- Lower case of a slide-in drone battery; must lock in its bay and release by thumb.
- Datum: aircraft centre on the floor; x to the tail, z up.
- Bay: underside of the keel at z = 0.5, rails at z = 1.8, walls at y = ±11.65 as far as x = 46. A sill's front face at x = 43.8 rises to z = 1.8, with an opening ahead of it and a thumb notch 11 wide.
- Lid: 0.8 thick, joined at z = 13.25.
- Cell: 40 x 20 x 8, plus a protection board 3.5 long and 15 wide.
- Front socket: mates at x = -20.8, neck 7 x 4, centre z = 11.25.
- Charge board: 11.6 x 19.6, underside z = 9.6, front edge x = 41; USB flange 8 x 3 at the rear.
- Must not go in rear first.
- Bumps: 225 m/s²; cell 3 N, pack 4 N.
- No side cores. 200,000 a year.

A latch that is worked at every flight wants polypropylene, and moulding it into the floor saves a spring. The tray's walls are 0.75 mm thick.

The latch is a tongue 16 mm wide, rooted at x = 33 and thinning from 1.5 to 0.75 mm to spread the strain. Its two barbs overlap the sill by 1.15 mm. Lifting them clear, 10.5 mm from the root, strains it by at most 1.5 x 1.5 x 1.15 / 10.5² = 2.3%. A thumb does that on the ribbed pad. A lip behind the latch lets the same thumb pull the pack out.

Three ribs a side form ears at the rear, at least 26.4 mm across. They give a grip, and they cannot enter the 23.3 mm bay if the pack is turned round.

The cell lies between a propped bulkhead and two shoulder stops, with 0.5 mm of play at each end. Both sockets drop into notches open at the top, so the mould needs no side cores.

The model, in build123d:

```python
"""Pack tray."""

import math
from build123d import *

WALL, THIN_WALL = 0.8, 0.75  # polypropylene: the battery's lid; this tray
DRAFT = 0.7
HIGH = (Align.CENTER, Align.CENTER, Align.MAX)
SIDES = (-1, 1)
KEEL_Z = 0.5
BOARD_T = 0.8
RAIL_H = 0.5
BAY_FLOOR = KEEL_Z + WALL + RAIL_H
PACK_FRONT, PACK_REAR, PACK_RAKE, PACK_ROUND = -20, 50, 26, 2.4
PACK_KNEE = 9.1  # the raked rear wall is upright from here on, so that a plug's grip comes up to the charge socket
PACK_W, PACK_H, PACK_Z = 22.8, 12.2, BAY_FLOOR + 0.05  # the cell has room to swell under its leads
TRAY_FLOOR, TRAY_TOP = PACK_Z + THIN_WALL, PACK_Z + PACK_H - WALL
EARS_X, EAR_H, PULL_W = (47.3, 49.3, 51.3), 1.8, 18  # ribs for finger and thumb, and the lip behind the latch
CELL_L = 40
CELL_X = -12
CELL_PLAY = 0.5
CELL_BOARD_W = 15
CELL_STOP_H = 7.5
CELL_END = CELL_X + CELL_L
LATCH_ROOT = 33
LATCH_END = 48.2
LATCH_W = 16
LATCH_T = 1.5
LATCH_SLIT = 0.6
BARB_X = 43.5
BARB_H = 1.2
BARB_L = 3
BARB_W = 2.2
THUMB_X = 43.5
THUMB_W = 11
CONTACT_W = 7
CONTACT_H = 4
USB_H = 2.6
USB_OUT = 1.3
USB_FLANGE_W = 8
USB_FLANGE_H = 3
CHARGE_AT = (46.8, 0, TRAY_TOP - (USB_H + USB_FLANGE_H) / 2 - BOARD_T - 0.05)
CHARGE_L = 11.6
CHARGE_FRONT, USB_X = CHARGE_AT[0] - CHARGE_L / 2, CHARGE_AT[0] + CHARGE_L / 2 + USB_OUT


def rib(x0, x1, y0, y1, z_end, z_root):
    """A rib of the given plan at its free end, that grows with the draft toward its root."""
    grow = abs(z_root - z_end) * math.tan(math.radians(DRAFT))
    length, width = abs(x1 - x0) + 2 * grow, abs(y1 - y0) + 2 * grow
    with BuildPart() as web:
        with Locations(((x0 + x1) / 2, (y0 + y1) / 2, (z_end + z_root) / 2)):
            Wedge(length, abs(z_end - z_root), width, grow, grow, length - grow, width - grow, rotation=(math.copysign(90, z_end - z_root), 0, 0))
    return web.part


def block(x0, x1, y0, y1, z0, z1):
    with BuildPart() as box:
        with Locations(((x0 + x1) / 2, (y0 + y1) / 2, (z0 + z1) / 2)):
            Box(abs(x1 - x0), abs(y1 - y0), abs(z1 - z0))
    return box.part


def across(outline, y0, y1):
    """A side outline of (x, z) points, extruded from y0 to y1."""
    with BuildPart() as prism:
        with BuildSketch(Plane.XZ.offset(-y0)):
            with BuildLine():
                Polyline(outline, close=True)
            make_face()
        extrude(amount=y1 - y0, dir=(0, 1, 0))
    return prism.part


def pack_plan(z, inset):
    """The battery case's outline at height z: its sides are drafted, and its rear end follows the tail up to the knee."""
    lean, rake = (TRAY_TOP - z) * math.tan(math.radians(DRAFT)), math.radians(PACK_RAKE)
    overhang = (min(z, PACK_KNEE) - PACK_Z) * math.tan(rake) + max(z - PACK_KNEE, 0) * math.tan(math.radians(DRAFT))
    front, rear = PACK_FRONT + lean + inset, PACK_REAR + overhang - inset / math.cos(rake)
    with BuildSketch(Plane.XY.offset(z)) as plan:
        with Locations(((front + rear) / 2, 0)):
            RectangleRounded(rear - front, PACK_W - 2 * lean - 2 * inset, PACK_ROUND - inset)
    return plan.sketch


def socket_notch():
    return rib(PACK_FRONT - 0.3, PACK_FRONT + 2, -CONTACT_W / 2 - 0.05, CONTACT_W / 2 + 0.05, TRAY_TOP - CONTACT_H, TRAY_TOP + 1)


def charge_notch():
    return rib(USB_X - 3, USB_X + 3, -USB_FLANGE_W / 2 - 0.15, USB_FLANGE_W / 2 + 0.15, TRAY_TOP - USB_FLANGE_H - 0.1, TRAY_TOP + 1)


def pack_body(inset):
    """The tray's outside, or what lies so far inside it."""
    sections = [pack_plan(z, inset) for z in (PACK_Z + inset, PACK_KNEE, TRAY_TOP)]
    with BuildPart() as body:
        loft(sections, ruled=True)
    return body.part


bulkhead, shoulder, ledge, half = CELL_X - CELL_PLAY, CELL_END + CELL_PLAY, LATCH_W / 2 + LATCH_SLIT + 0.3, PACK_W / 2
root, thick = TRAY_FLOOR - 0.1, PACK_Z + LATCH_T
with BuildPart() as fittings:
    add(rib(bulkhead - THIN_WALL, bulkhead, -half, half, TRAY_FLOOR + CELL_STOP_H, root))  # takes the cell's flat end in a crash, and is propped by the front wall
    add(rib(PACK_FRONT, bulkhead - THIN_WALL / 2, -0.35, 0.35, TRAY_TOP - CONTACT_H - 0.1, root))
    add(block(shoulder, LATCH_ROOT, -half, half, root, thick))  # the latch's root
    for s in SIDES:  # stops for the cell's shoulders; stops and ledges for the charge board
        add(rib(shoulder, shoulder + THIN_WALL, s * (CELL_BOARD_W / 2 + CELL_PLAY), s * half, TRAY_FLOOR + CELL_STOP_H, root))
        add(rib(CHARGE_FRONT - 0.9, CHARGE_FRONT - 0.1, s * ledge, s * half, CHARGE_AT[2] + 2, root))
        add([rib(x - 0.35, x + 0.35, s * ledge, s * half, CHARGE_AT[2], root) for x in (CHARGE_FRONT + 2, CHARGE_FRONT + 6.5)])
    add(pack_body(THIN_WALL / 2), mode=Mode.INTERSECT)
with BuildPart() as tray:
    add(pack_body(0))
    for x in EARS_X:
        foot = PACK_Z + max(x + PACK_ROUND - PACK_REAR, 0) / math.tan(math.radians(PACK_RAKE))
        add(rib(x - 0.35, x + 0.35, -half - EAR_H, half + EAR_H, foot, TRAY_TOP))
    add(pack_body(THIN_WALL), mode=Mode.SUBTRACT)
    add(fittings.part)
    with BuildSketch(Plane.XY.offset(PACK_Z)):  # frees the latch's tongue
        with Locations((LATCH_ROOT, 0)):
            Rectangle(LATCH_END - LATCH_ROOT + LATCH_SLIT, LATCH_W + 2 * LATCH_SLIT, align=(Align.MIN, Align.CENTER))
            Rectangle(LATCH_END - LATCH_ROOT, LATCH_W, align=(Align.MIN, Align.CENTER), mode=Mode.SUBTRACT)
    extrude(amount=THIN_WALL + 0.1, mode=Mode.SUBTRACT)
    add(across([(LATCH_ROOT, root), (BARB_X + 2, root), (BARB_X + 2, TRAY_FLOOR), (LATCH_ROOT + 3, thick), (LATCH_ROOT, thick)], -LATCH_W / 2, LATCH_W / 2))  # tapered, to spread the strain
    barb = [(BARB_X - BARB_L, PACK_Z), (BARB_X - 0.5, PACK_Z - BARB_H), (BARB_X, PACK_Z - BARB_H), (BARB_X, PACK_Z)]
    add([across(barb, y, y + BARB_W) for y in (-LATCH_W / 2, LATCH_W / 2 - BARB_W)])
    with Locations((THUMB_X, 0, PACK_Z)):  # the thumb's pad lies 1.1 inside the keel
        with GridLocations(2, 0, 3, 1):
            Box(0.8, THUMB_W - 2, 0.25, align=HIGH)
    lip = LATCH_END + LATCH_SLIT  # the thumb that presses the pad draws the pack out by this
    add(across([(lip, PACK_Z), (lip, KEEL_Z), (PACK_REAR - 0.3, KEEL_Z), (PACK_REAR, PACK_Z)], -PULL_W / 2 + 1, PULL_W / 2 - 1))
    add([socket_notch(), charge_notch()], mode=Mode.SUBTRACT)

result = tray.part
```
